Function: closes the underside of a toy tank's nose and holds the two hull walls together there. Coordinates are x forward and z up from the floor, in mm.

- The walls are 70 apart inside and 2.5 thick, each with a slot 10.2 x 2.6 at (63, 25.7), rising forward at 30 degrees.
- The walls' lower edge is at z = 14.5; nothing may hang below it.
- Axles of 2 mm turn at (38, 18.5) and (76, 36.5).
- A child may pick the tank up here with 50 N upward.
- It is fixed to one wall first and must stay there alone while the other wall is fitted.
- Children assemble it with a screwdriver; glue is ruled out.
- Dry indoor use, 20,000 a year.

Because the plate has to stay on one wall by itself, each end gets its own screw. A 10 mm tab enters the slot, and a 2.3 x 6 tapping screw bites into a 1.6 mm slit in the tab's middle. The tab stops 0.2 mm under the wall's outer face, so the screw's head draws the wall against the plate.

Laser-cut plywood of 2.5 mm fits the slot. The plate is 31 mm long: 20 mm below the tabs, which brings its edge level with the bottom of the walls, and 11 mm above them, which ends nearly 5 mm short of the front axle.

Gripped with 50 N, of which 43 N acts square to the slope, it sees 758 N mm / 32.3 mm³ = 23.5 MPa. Plywood bears that with the face grain running from wall to wall.

The model, in CadQuery:

```python
"""Bow plate, drawn flat: x runs up the slope and y from wall to wall; the origin is on the underside, midway between the tabs."""

import cadquery as cq

PLY = 2.5  # set to each batch's measured sheet; the tabs follow, and the walls' slots are cut 0.1 wider than the sheet
TAB_H = PLY - 0.2  # ends under the face, so the screw's head draws the joint tight
HULL_TAB = 10
TAB_LEAD_IN = 0.5
SCREW_L = 6
SLIT_W, SLIT_L = 1.6, SCREW_L + 0.6
HULL_HALF = 35  # inside
BELLY_BELOW, BELLY_ABOVE = 20, 11  # down and up the slope, from the middle of the tabs


def tab_pair(length, reach):
    """A strip along y whose two ends are tabs with a lead-in."""
    return (
        cq.Workplane("XY")
        .rect(length, 2 * reach)
        .extrude(PLY)
        .edges("|Z")
        .chamfer(TAB_LEAD_IN)
    )


def cross_plate(back, ahead, half, tab, tabs_at=(0,), slit=True):
    """A plate that stands between two sides, with its tabs."""
    tabs = tab_pair(tab, half + TAB_H)
    plate = (
        cq.Workplane("XY")
        .center((back + ahead) / 2, 0)
        .rect(ahead - back, 2 * half)
        .extrude(PLY)
    )
    for x in tabs_at:
        plate = plate.union(tabs.translate((x, 0, 0)))
    if slit:
        y = half + PLY - SLIT_L / 2
        slits = (
            cq.Workplane("XY")
            .pushPoints([(x, side * y) for x in tabs_at for side in (-1, 1)])
            .rect(SLIT_W, SLIT_L)
            .extrude(PLY)
        )
        plate = plate.cut(slits)
    return plate


result = cross_plate(-BELLY_BELOW, BELLY_ABOVE, HULL_HALF, HULL_TAB)
```
